This cover closes the back of a laboratory machine over its electrics, and comes off for service. x is right of the machine's axis, z up from the bench, y back from the outer face of the steel plate that carries the electrics.

1. It meets the main housing at y -34.5. There the housing runs from x -177 to 123 at z 5, its sides leaning in by 0.6°, and up to z 268, or 267 left of x -74.
2. The plate reaches from x -162 to 66 and has four M4 nuts, at (x, z) = (-80, 46), (54, 46), (-108, 214) and (54, 214).
3. Reachable from outside: mains inlet, 58 x 48 mm, at (-133, 57); 20 mm socket at (-148, 95); earth screw at (-120, 95).
4. About 50 W of heat must get out. No finger may get in, from below either. The machine's base, x -166 to 113 and z 6 to 24, closes the underside as far back as y -3.5.
5. At most 40 mm behind the plate.

Mains voltage inside; 600 a year for eight years.

Heat out and fingers out decide the back wall. It has 22 upright slots in two rows, 56 mm high and under 4 mm wide, so that air rises through from the lower row to the upper one.

The material is flame-retardant ABS, moulded with 4 mm walls. The back is gently curved, 480 mm in radius, and ends 26.5 mm behind the plate. The cover stands 1.5 mm proud of the housing at the sides and top, and 2.5 mm where the roof is lower, so small differences between the two mouldings don't show.

A window of about 61 x 79 mm, which narrows to 60 x 78 mm at the plate, frees the inlet, socket and earth screw. A collar runs from its edge to 0.5 mm short of the plate and keeps fingers out; on the left it stands just beyond the plate's edge and leaves a slit of about 1 mm. Behind the plate a floor closes the underside, and in front of it the machine's base does. The gaps round the base are at most about 10 mm wide, too narrow for a 12 mm test finger. The lower edge rises by 4° to the rear, because the mould's halves shut there and need a slope.

Four hollow bosses reach the plate, so short M4 screws hold the cover without bending its wall.

CAD program (build123d, mm):

```python
"""Rear cover. Here y = 0 lies 237.5 in front of the plate's outer face, which is at REAR_Y; x and z are the brief's."""

import functools
import math
from build123d import *

Y = Vector(0, 1, 0)
Z = Vector(0, 0, 1)
ADD, CUT, KEEP = Mode.ADD, Mode.SUBTRACT, Mode.INTERSECT
LOW = (Align.CENTER, Align.CENTER, Align.MIN)


def tan(degrees):
    return math.tan(math.radians(degrees))


def seat(point, axis, x=None):
    """The place whose origin is point and whose z is axis."""
    return Plane(Vector(point), x_dir=x, z_dir=Vector(axis)).location


WALL = 4
DRAFT = 0.6
SHUT_OFF = 4
SKIRT_Z, ROOF_Z, SEAM_Y = 5, 268, 203
LEFT_X = -177
RIGHT_X = 123
COVER_STEP, COVER_BACK_Y, COVER_BACK_R, COVER_R, COVER_BLEND = 1.5, 264, 480, 5, 1.5
COVER_SCREWS = [(-80, 46), (54, 46), (-108, 214), (54, 214)]    # x, z
COVER_WINDOW = (-133, 71, 62, 80)                 # x, z, width, height
VENTS = [(x, z) for z in (68, 170) for x in range(-54, 37, 9)]
REAR_Y = 237.5


def outline(points, plane=Plane.XY):
    """A sketch through (u, v) points; a third number rounds that corner."""
    with BuildSketch(plane) as sketch:
        Polygon(*[p[:2] for p in points], align=None)
        for u, v, radius in (p for p in points if len(p) == 3):
            fillet(sketch.vertices().sort_by_distance((u, v, 0))[0], radius)
    return sketch.sketch


def rectangle(u0, u1, v0, v1, radius=0):
    return [(*p, radius) if radius else p for p in ((u0, v0), (u1, v0), (u1, v1), (u0, v1))]


def prism(points, plane, length, mode=ADD):
    extrude(outline(points, plane), length, dir=plane.z_dir, mode=mode)


def drafted(u0, u1, v0, v1, radius, plane, length, draft, blend=0):
    """A rounded block on plane that narrows by draft; blend rounds its far edges."""
    step = abs(length) * tan(draft)
    with BuildPart() as body:
        loft([outline(rectangle(u0, u1, v0, v1, radius), plane),
              outline(rectangle(u0 + step, u1 - step, v0 + step, v1 - step, radius and radius - step), plane.offset(length))], ruled=True)
        if blend:
            fillet(body.faces().sort_by(Axis(plane.origin, plane.z_dir * length))[-1].edges(), blend)
    return body.part


def rods(points, way, d, length, mode=ADD):
    with Locations(*[seat(p, way) for p in points]):
        Cylinder(d / 2, length, align=LOW, mode=mode)


def holes(points, way, d, depth):
    rods(points, way, d, depth, CUT)


def cones(points, way, d, d_end, length, mode=ADD):
    with Locations(*[seat(p, way) for p in points]):
        Cone(d / 2, d_end / 2, length, align=LOW, mode=mode)


def lean(z):
    """How far the housing's walls have leant in at height z."""
    return (z - SKIRT_Z) * tan(DRAFT)


def creases(part, hollow=False, least=0):
    """The edges of part that stand out (or are hollow), and whose faces turn by more than least."""
    found, faces = [], [(face, face.edges()) for face in part.faces()]
    for edge in part.edges().filter_by(lambda e: e.length > 2):
        middle = edge.position_at(0.5)
        normals = [face.normal_at(middle) for face, edges in faces if any(edge.is_same(e) for e in edges)]
        if normals[0].get_angle(normals[-1]) > least and part.is_inside(middle + (normals[0] - normals[-1]).normalized() * 0.2) == hollow:
            found.append(edge)
    return ShapeList(found)


COVER_FRONT_Y, COVER_LIP_Y, COVER_MIDDLE_X = SEAM_Y + 0.3, REAR_Y + 0.5, (LEFT_X + RIGHT_X) / 2
COVER_OUTSIDE = Plane.XZ.offset(-COVER_BACK_Y - 2)


def cover_foot(y):
    """The height of the rear cover's lower edge, which rises toward the back."""
    return SKIRT_Z + (y - COVER_FRONT_Y) * tan(SHUT_OFF)


@functools.cache
def cover_body(wall=0):
    """The rear cover's outer body, or with wall the room inside it, which is open to the front and below."""
    def section(y):
        step = (y - COVER_FRONT_Y) * tan(1)
        inset, top, bottom = wall + step - COVER_STEP, ROOF_Z + COVER_STEP - wall - step, -20 if wall else cover_foot(y)
        return outline([(LEFT_X + inset + lean(bottom), bottom), (RIGHT_X - inset - lean(bottom), bottom),
                        (RIGHT_X - inset - lean(top), top), (LEFT_X + inset + lean(top), top)], Plane.XZ.offset(-y))
    with BuildPart() as body:
        loft([section(COVER_FRONT_Y - (10 if wall else 0)), section(COVER_BACK_Y + 5)], ruled=True)
        rods([(COVER_MIDDLE_X, COVER_BACK_Y - COVER_BACK_R, -30)], Z, 2 * (COVER_BACK_R - wall), 320, KEEP)
        fillet([e for e in body.edges() if e.center().Z > 20 and e.center().Y > COVER_FRONT_Y + 1], COVER_BLEND if wall else COVER_R)
    return body.part


def cover_window(grow, start):
    """The recess round the inlet and the pedal's socket, from the back as far as start."""
    x, z, w, h = COVER_WINDOW
    return drafted(x - w / 2 - grow, x + w / 2 + grow, z - h / 2 - grow, z + h / 2 + grow, 5 + grow, COVER_OUTSIDE, COVER_BACK_Y + 2 - start, 2)


floor = cover_foot(COVER_LIP_Y) + WALL
with BuildPart() as cover:
    add(cover_body())
    with BuildPart(mode=CUT) as room:       # a floor and the recess's collar keep fingers out
        add(cover_body(WALL))
        prism([(COVER_LIP_Y, -30), (COVER_LIP_Y, floor), (COVER_BACK_Y, cover_foot(COVER_BACK_Y) + WALL), (COVER_BACK_Y, -30)], Plane.YZ.offset(LEFT_X), RIGHT_X - LEFT_X, CUT)
        add(cover_window(3, COVER_LIP_Y), mode=CUT)
        cones([(u, REAR_Y, v) for u, v in COVER_SCREWS], Y, 14.5, 15.7, 30, CUT)
        fillet([e for e in creases(room.part, least=60) if e.center().Y > COVER_LIP_Y + 1], COVER_BLEND)
    cones([(u, REAR_Y + 3, v) for u, v in COVER_SCREWS], Y, 9, 10.2, 30, CUT)
    holes([(u, REAR_Y, v) for u, v in COVER_SCREWS], Y, 4.5, 4)
    add(cover_window(0, REAR_Y), mode=CUT)
    for u, v in VENTS:
        add(drafted(u - 2, u + 2, v - 28, v + 28, 1.5, COVER_OUTSIDE, 14, 2), mode=CUT)

result = cover.part
```
